- A trailing arm that presses a small caster onto the floor behind a vehicle's drive wheels and yields at ramps.
- Datum: pivot axis; y back, z up.
- Pivot: a 10 mm pin in cheeks with inner faces 75 apart; bought bushes 12 outside, flange 1 thick.
- Caster: plate 52 square, top at z 16, centre at y 188, M5 on a 40 square. Its wheel, 50 across, top at z -2, swivels fully with a trail of 18.
- Spring: 22 across, at y 118, pressing down from z 57. It is 38 long when fitted and gives 100 N. A fixed post, 14 across, stands inside it.
- Floor plate at z -19: the arm rests on it when down.
- Rear wall at y 160: an opening 84 wide, its top at z 28, stops the arm after about 3.2 degrees.
- Up to 400 N at the wheel against that stop. 200 a year.

The arm needs a flat top for spring and caster and two cheeks for the pivot, so it is a folded channel of 3 mm S235, zinc plated. At 72 wide it leaves 0.5 mm a side beside the bush flanges, and 6 mm in the wall's opening. The bush seats are reamed in line after folding.

Its top is at z 19: the spring gets its 38 mm, and the arm rises 9 mm to the stop. The flanges' lower edge does the rest. A heel reaches down to the floor plate right under the spring, so at rest the spring's force goes straight into the floor. Behind it the flanges shrink to 17 mm and end 4 mm above the wheel, which can then swivel under them.

That is the weak section: 400 N at 46 mm behind the stop gives 18 Nm, about 64 MPa on the flanges alone. The post's hole is 17 mm and set 0.5 back, because it moves forward as the arm rises.

The model, in OpenSCAD:

```openscad
// Rear arm, drawn in the vehicle's coordinates: the pivot axis, the brief's datum, lies at y = 270, z = 52.

$fn = 96;
eps = 0.01;

SIDES = [1, -1];  // left, right
CLINCH_HOLE = 6.4;  // M5
SKIRT = 30;
PLATE = 3;
FLOOR = SKIRT + PLATE;
REAR_CASTER_HIGH = 68;
REAR_CASTER_HOLES = 40;
REAR_CASTER_Y = 458;
BUSH_D = 12;
ARM_W = 72;
ARM_PIN = [270, 52];
ARM_TOP = REAR_CASTER_HIGH + PLATE;
ARM_EDGE = [[258, 41], [376, 41], [384, FLOOR], [400, FLOOR], [410, 54], [486, 54]];  // its flanges' lower edge; the heel rests on the floor plate
SPRING_Y = 388;
POST_HOLE = 17;
POST_HOLE_Y = SPRING_Y + 0.5;  // the hole moves forward as the arm rises

start = ARM_EDGE[0][0];
end = ARM_EDGE[len(ARM_EDGE) - 1][0];

// A rectangle with rounded upper corners and its top on y = 0.
module round_top(wide, high, r) {
    hull() {
        for (i = SIDES)
            translate([i * (wide / 2 - r), -r])
                circle(r);
        translate([-wide / 2, -high])
            square([wide, high - r]);
    }
}

// The section of a folded channel of plate, open downward, with its back on y = 0.
module channel(wide, high) {
    difference() {
        round_top(wide, high, 2 * PLATE);
        translate([0, -PLATE])
            round_top(wide - 2 * PLATE, high, PLATE);
    }
}

// What is cut from the flanges, seen from the side: all below their edge, and the pivot's hole.
module side_cut() {
    polygon(concat(
        [[start - eps, 0], [start - eps, ARM_EDGE[0][1]]],
        ARM_EDGE,
        [[end + eps, ARM_EDGE[len(ARM_EDGE) - 1][1]], [end + eps, 0]]
    ));
    translate(ARM_PIN)
        circle(d = BUSH_D);
}

// The holes in the back: the spring's post and the caster's screws.
module top_holes() {
    translate([0, POST_HOLE_Y])
        circle(d = POST_HOLE);
    for (i = SIDES, j = SIDES)
        translate([i * REAR_CASTER_HOLES / 2, REAR_CASTER_Y + j * REAR_CASTER_HOLES / 2])
            circle(d = CLINCH_HOLE);
}

difference() {
    translate([0, end, ARM_TOP])
        rotate([90, 0, 0])
            linear_extrude(end - start)
                channel(ARM_W, ARM_TOP - SKIRT);
    rotate([90, 0, 90])
        linear_extrude(2 * ARM_W, center = true)
            side_cut();
    translate([0, 0, ARM_TOP - PLATE - eps])
        linear_extrude(PLATE + 2 * eps)
            top_holes();
}
```
